Two steel bosses face each other across a tow hitch's mouth, 97 mm apart, and a sliding pin of 24.6 mm diameter joins them through the trolley's eye. Each boss needs a replaceable lining that guides the pin and takes its pull, 2,400 N at worst on one boss. The boss is bored 32 H7 right through, 22 mm long, with a 0.8 mm chamfer at the mouth. Measured from the lower boss' face into the mouth, the shut pin has its full diameter only from 3 mm on; before that it tapers over 12 mm. Eyes are up to 30 mm thick and need at least 50 mm between the linings. Nothing may stand out beyond 42 mm diameter. The pin moves at each coupling, in dust. 120 linings a year.

At its lower end the pin has its full diameter only outside the boss, so the lining must stand out into the mouth. I give it a head 17 mm long and 36 mm in diameter, which leaves 97 − 34 = 63 mm for the eye. The pin then bears over 12 mm: 2,400 / (24.6 × 12) = 8 MPa.

Dust and repeated sliding call for a hard surface, so it is turned from 42CrMo4, hardened to 52 HRC and ground. The bore is 25 mm, which gives the pin 0.4 mm of play, and has a 2 mm chamfer at the mouth to catch it.

The seat is ground to 32.06 mm for a press fit, with a tapered lead at its end. The head's shoulder stops it on the boss. A groove 2.5 mm wide and 0.3 mm deep under the shoulder lets the grinding wheel run out, so the shoulder seats square. The same bush fits both bosses.

CAD program (CadQuery, mm):

```python
"""Hitch bush."""

from math import radians, sin, tan
import cadquery as cq

JAW_T = 12
PIN_D = 25
RELIEF_R = 1
RELIEF_DEPTH = 0.3
RELIEF_W = 2.5
BUSH_D, BUSH_SEAT_D, BUSH_OUT, BUSH_TIGHT = 36, 32, 27, 0.06
BOSS_OUT = 10
BOSS_LENGTH, BUSH_HEAD = JAW_T + BOSS_OUT, BUSH_OUT - BOSS_OUT


def sind(a):
    return sin(radians(a))


def tand(a):
    return tan(radians(a))


BUSH_SEAT_R = (BUSH_SEAT_D + BUSH_TIGHT) / 2
RELIEF_FLOOR_R = BUSH_SEAT_R - RELIEF_DEPTH
RELIEF_START = RELIEF_DEPTH - RELIEF_W
RELIEF_TANGENT = RELIEF_R * tand(22.5)  # from the 45 degree corner to the ends of its arc

result = (
    cq.Workplane("XZ")
    # outside, with the relief under the head
    .moveTo(BUSH_SEAT_R - 0.5, -BOSS_LENGTH)
    .lineTo(BUSH_SEAT_R, 1.5 - BOSS_LENGTH)
    .lineTo(BUSH_SEAT_R, -RELIEF_W)
    .lineTo(RELIEF_FLOOR_R + RELIEF_TANGENT * sind(45), RELIEF_START - RELIEF_TANGENT * sind(45))
    .tangentArcPoint((RELIEF_FLOOR_R, RELIEF_START + RELIEF_TANGENT), relative=False)
    .lineTo(RELIEF_FLOOR_R, -RELIEF_R)
    .tangentArcPoint((RELIEF_FLOOR_R + RELIEF_R, 0), relative=False)
    .lineTo(BUSH_D / 2, 0)
    .lineTo(BUSH_D / 2, BUSH_HEAD - 1.5)
    .lineTo(BUSH_D / 2 - 1.5, BUSH_HEAD)
    # inside
    .lineTo(PIN_D / 2 + 2, BUSH_HEAD)
    .lineTo(PIN_D / 2, BUSH_HEAD - 2)
    .lineTo(PIN_D / 2, 1 - BOSS_LENGTH)
    .lineTo(PIN_D / 2 + 1, -BOSS_LENGTH)
    .close()
    .revolve(360, (0, 0, 0), (0, 1, 0))
)
```
